A printed film shows the pipette's volume, and this part covers it and keeps it in place. The print must stay readable through 70% ethanol wipes and whole-pipette autoclaving at 121 °C.

Take the centre of the outer face as datum, with depths measured inward. The handle's recess is 23.2 x 7.2 mm with 0.6 mm corners, its long side upright, and its floor is 1.35 mm deep. The film on that floor is 20.4 x 6.8 x 0.25 mm.

At each end the floor has an opening, from 10.0 to 11.6 mm off centre. It is 2.6 mm wide at the top and 3.2 mm at the bottom. A keel 1.4 to 1.9 mm wide runs behind the floor between and beyond the openings. Its back lies 5.23 mm deep at the top opening and 5.03 mm at the bottom one. A plunger rod slides 7.6 mm behind the face and must stay clear.

Assembly is a straight push from outside, without glue. Yearly need: 20,000, one per pipette.

The print has to be read through this part after steam at 121 °C, so I choose clear PC, injection-moulded in a polished tool. The pane is 23 x 7 mm and 1.1 mm thick, which with the 0.25 mm film fills the 1.35 mm recess.

It holds itself by a tab at each end. The barb stands out 0.4 mm and hooks 0.3 mm behind the keel, with 0.15 mm of room in depth so that it surely snaps home. The keel lies deep, and that helps: about 4.1 mm of the shorter tab is free to bend. At 1.1 mm thick and 0.3 mm of bend, the strain is 1.5 x 1.1 x 0.3 / 4.1² = 3%, once, at assembly. Afterwards the tabs stand unbent.

The tabs are 2.4 and 3 mm wide, so the window fits only one way up. Their barbs lie beyond the pane's ends, where the mould can reach the catches from the front without slides. The longer tab ends 6.8 mm deep, 0.8 mm short of the rod.

The part in FreeCAD (millimetres):

```python
"""Window. It lies face down, with its top end toward -Y. A long tab at each end hooks behind the handle's keel with a square catch, and stands unbent there."""

from math import radians, tan

import FreeCAD as App
import Part
from FreeCAD import Vector

DRAFT = 0.5
LEAN = tan(radians(DRAFT))
FIT = 0.1  # a side, between mouldings that sit
SNAP_ROOM = 0.15  # past a barb's catch, when its piece is pushed home
FRONT_R = 12.3
WINDOW_Z, WINDOW_L, WINDOW_W, WINDOW_R = 40, 23, 7, 0.6
SCOOP_DEEP = 1.2
PANE_Y = SCOOP_DEEP - FRONT_R
PANE_T = 1.1
TAB_T, TAB_BARB, TAB_LAND, TAB_LEAD = 1.1, 0.4, 0.8, 0.6
BACKING_Z = 25.5
KEEL_Y = -6.1
TABS = ((-1, 3), (1, 2.4))  # end and width: they differ, so that the window goes in one way only


def tab_crest(side):
    """How far behind the window's face the middle of the land on a tab's barb lies."""
    keel_y = KEEL_Y + (WINDOW_Z + side * WINDOW_L / 2 - BACKING_Z) * LEAN
    return keel_y - PANE_Y + SNAP_ROOM + TAB_LAND / 2


end = WINDOW_L / 2
window = Part.makeBox(WINDOW_W, WINDOW_L, PANE_T, Vector(-WINDOW_W / 2, -end, 0))
corners = [e for e in window.Edges if abs(e.CenterOfMass.z - PANE_T / 2) < 0.01]
window = window.makeFillet(WINDOW_R, corners)
for side, width in TABS:
    catch = tab_crest(side) - TAB_LAND / 2
    tip = catch + TAB_LAND + TAB_LEAD
    profile = [(end - TAB_T, PANE_T), (end, PANE_T), (end, catch), (end + TAB_BARB, catch), (end + TAB_BARB, catch + TAB_LAND),
               (end - FIT, tip), (end - TAB_T + FIT / 2, tip)]
    points = [Vector(-width / 2, -side * y, z) for y, z in profile]
    tab = Part.Face(Part.makePolygon(points + points[:1])).extrude(Vector(width, 0, 0))
    window = window.fuse(tab).removeSplitter()

result = window
Part.show(result)
```
